Under two of a spraying drone's motors hangs a tube with an atomiser at its lower end. It may strike crops or the ground, and must then swing aside and return. Design the piece that joins tube and motor housing. Datum: the centre of the housing's flat underside, z up.

- Underside: 66 x 32 mm with rounded edges, and M4 threads at x ±25. The screws pass through flanged steel sleeves, 6 mm across and 3.4 mm long.
- Tube: 25 mm outside, upright, its upper end at z −36.
- A 31 mm band clamp goes round the joint at z −51 to −58.
- A 4 mm cable runs down the middle, past a grommet 13 mm across.
- Hanging mass: about 0.3 kg, with rotor vibration.
- Pesticide, sun, up to 40 °C.
- 6,000 a year.

The joint itself should be the spring: a pivot with a return spring would add parts that spray residue could jam. I mould it in one piece from silicone, which stays flexible outdoors.

A flange 64 x 36 mm and 4 mm thick lies against the housing. The steel sleeves in its two 6 mm holes are 3.4 mm long, so the screws squeeze the rubber by 0.6 mm and then stop on steel.

Below it a hollow neck tapers from 34 to 31 mm outside. Between flange and tube, about 32 mm of it is free to bend, with a wall of 5.5 to 6 mm. Its bore of 20 to 22 mm leaves room for cable and grommet.

The lowest 30 mm grips the tube. The bore there is 24.6 mm for a 25 mm tube, and the wall thins to 3.2 mm so that the band clamp can press through it. A shoulder at z −36 stops the tube.

The model, in FreeCAD:

```python
"""Stem root."""

import math
import FreeCAD as App
import Part
from FreeCAD import Vector

POD = (68, 34)
POD_SCREW = 25
STEM_ROOT_L = 66
STEM_SEAT = 30
STEM_D = 25
FOOT_PLATE = (64, 4)
LIMITER = (6, 3.4, 0.8)  # steel sleeves in the stem root's flange: diameter, length, rim
Z = Vector(0, 0, 1)


def pad(length, width, r, z):
    """A rounded rectangle at height z."""
    x, y = length / 2 - r, width / 2 - r
    centres = [(x, y), (-x, y), (-x, -y), (x, -y)]
    arcs = [Part.makeCircle(r, Vector(cx, cy, z), Z, 90 * i, 90 * i + 90) for i, (cx, cy) in enumerate(centres)]
    edges = []
    for a, b in zip(arcs, [*arcs[1:], arcs[0]]):
        edges += [a, Part.makeLine(a.Vertexes[-1].Point, b.Vertexes[0].Point)]
    return Part.Wire(edges)


def make_stem_root():
    """Soft, so that the stem bends aside when it strikes."""
    r, seat = STEM_D / 2 - 0.2, STEM_SEAT - STEM_ROOT_L
    length, width, thickness = FOOT_PLATE[0], POD[1] + 2, FOOT_PLATE[1]
    inset = thickness * math.tan(math.radians(3))
    plate = Part.makeLoft([
        pad(length - 2 * inset, width - 2 * inset, 15 - inset, -thickness),
        pad(length, width, 15, 0),
    ], True, True)
    part = plate.multiFuse([
        Part.makeCone(15.5, 17, -1 - seat, Vector(0, 0, seat)),
        Part.makeCylinder(15.5, STEM_SEAT, Vector(0, 0, -STEM_ROOT_L)),
    ]).removeSplitter()

    bore = Part.makeCone(10, 11, -seat, Vector(0, 0, seat)).multiFuse([
        Part.makeCylinder(r, STEM_SEAT - 1, Vector(0, 0, 1 - STEM_ROOT_L)),
        Part.makeCone(r + 0.8, r, 1, Vector(0, 0, -STEM_ROOT_L)),
    ])
    part = part.cut(bore)
    for x in (POD_SCREW, -POD_SCREW):
        part = part.cut(Part.makeCylinder(LIMITER[0] / 2, thickness, Vector(x, 0, -thickness)))
    return part.removeSplitter()


result = make_stem_root()
Part.show(result)
```
